We need 24 a year of the panel that closes the left side of a kiosk's base, flat against a steel frame with M5 threads 90, 670 and 1,350 mm back from the front panel's edge, at 70 and 656 mm above the floor. Its screws also earth it, and its lower edge lies 20 mm above the floor, level with the front panel's. The counter's underside lies at 686 mm and ends 1,400 mm back, a rear panel begins 1,494 mm back, and between them a curved wall foot of 82 mm outer radius has its centre 1,400 mm back and 780 mm up. Syrup boxes standing 103 mm above the floor, from 7 to 779 mm back, slide out sideways through it behind a door that covers −1 to 805 mm and heights of 92 to 612 mm; the door's hinge halves are already on the frame, 14 mm across, 814 mm back, at heights of 120 to 200 and 430 to 510 mm.

The panel goes on sideways, over hinges that are already welded in place. Two slots, 18 × 86 mm, therefore pass the whole hinge halves, with 2 mm at the sides and 3 mm at the ends.

The doorway's lower edge lies level with the floor that the boxes stand on, so they slide out without being lifted. It is 498 mm high and ends 6 mm behind the last box. It is open toward the front, as the first box stands 7 mm from the neighbouring panel. The door laps the sheet by 11 mm above and below, and by 20 mm at the rear.

The rear upper corner rises beside the curved wall foot, and follows it at a radius of 84 mm, 2 mm clear. Gaps of 1 mm remain to the front and rear panels, and to the counter, as the upper edge lies at 685 mm. With this edge at 686 mm, level with the counter's underside, the panel would go in only if it hung low in its holes, which would use up their play. Now it can shift up by all of the 0.75 mm that they allow, and stays clear.

Six 6.5 mm holes for M5 screws take up the frame's scatter. Steel DC01, 1.5 mm thick, lies flat on the rails, is cut by laser without a bend, and is powder coated. The coat would insulate the panel, so the screws' seats on its outer face are masked and stay bare.

The model, in CadQuery:

```python
"""Base left side. x runs to the back, and the front panel's edge lies at x = -1470; y = 0 is the lower edge, 20 mm above the floor; z = 0 is the outer face."""

import cadquery as cq

COUNTER = 710
PANEL = 12
SHELL = 2 * PANEL  # the counter's panel and its backing
CORNER, COVE = 100, 70
UNDER = COUNTER - SHELL
CLAD = 1.5
CLAD_FRONT = -1630
CLAD_FOOT = 20
CLAD_LAP = 60
TUBE = 60
FOOT = 40
FRAME_FRONT = CLAD_FRONT + CORNER
LOW_Z, HIGH_Z = FOOT + TUBE / 2, UNDER - TUBE / 2
CLAD_SCREW_Y = (-1380, -800, -120)
HINGE_D = 14
HINGE_LONG = 50
HINGE_OUT = 9
SERVICE_Y = (-1471, -665)
SERVICE_Z = (92, 612)
SERVICE_LAP = (20, 11)
SERVICE_HINGE_Z = (170, 480)
CLEAR = {3: 3.4, 4: 4.5, 5: 5.5, 6: 6.6, 8: 9, 10: 11, 12: 13}


def oblong(u, v):
    return (
        cq.Workplane("XY")
        .center(sum(u) / 2, sum(v) / 2)
        .rect(abs(u[1] - u[0]), abs(v[1] - v[0]))
        .extrude(CLAD)
    )


def rounds(spots, d):
    return cq.Workplane("XY").pushPoints(spots).circle(d / 2).extrude(CLAD)


BASE_ROWS = (LOW_Z - CLAD_FOOT, HIGH_Z - CLAD_FOOT)
high = UNDER - CLAD_FOOT

doorway = oblong(
    (FRAME_FRONT, SERVICE_Y[1] - SERVICE_LAP[0]),
    (SERVICE_Z[0] + SERVICE_LAP[1] - CLAD_FOOT, SERVICE_Z[1] - SERVICE_LAP[1] - CLAD_FOOT),
)

# for the hinges' pins, which are welded to the leg
hinges = (
    cq.Workplane("XY")
    .pushPoints([(SERVICE_Y[1] + HINGE_OUT, z - CLAD_FOOT - 10) for z in SERVICE_HINGE_Z])
    .rect(HINGE_D + 4, HINGE_LONG + 36)
    .extrude(CLAD)
    .edges("|Z")
    .fillet(2)
)

cladding = (
    oblong((FRAME_FRONT + CLAD_LAP + 1, SHELL - 1), (0, high - 1))  # 1 mm clear of the counter's underside
    .union(oblong((-COVE + 1, SHELL - 1), (0, high + COVE)))
    .cut(rounds([(-COVE, high + SHELL + COVE)], 2 * (COVE + PANEL + 2)))
    .cut(rounds([(y, v) for y in CLAD_SCREW_Y for v in BASE_ROWS], CLEAR[5] + 1))
    .cut(doorway)
    .cut(hinges)
)

result = cladding
```
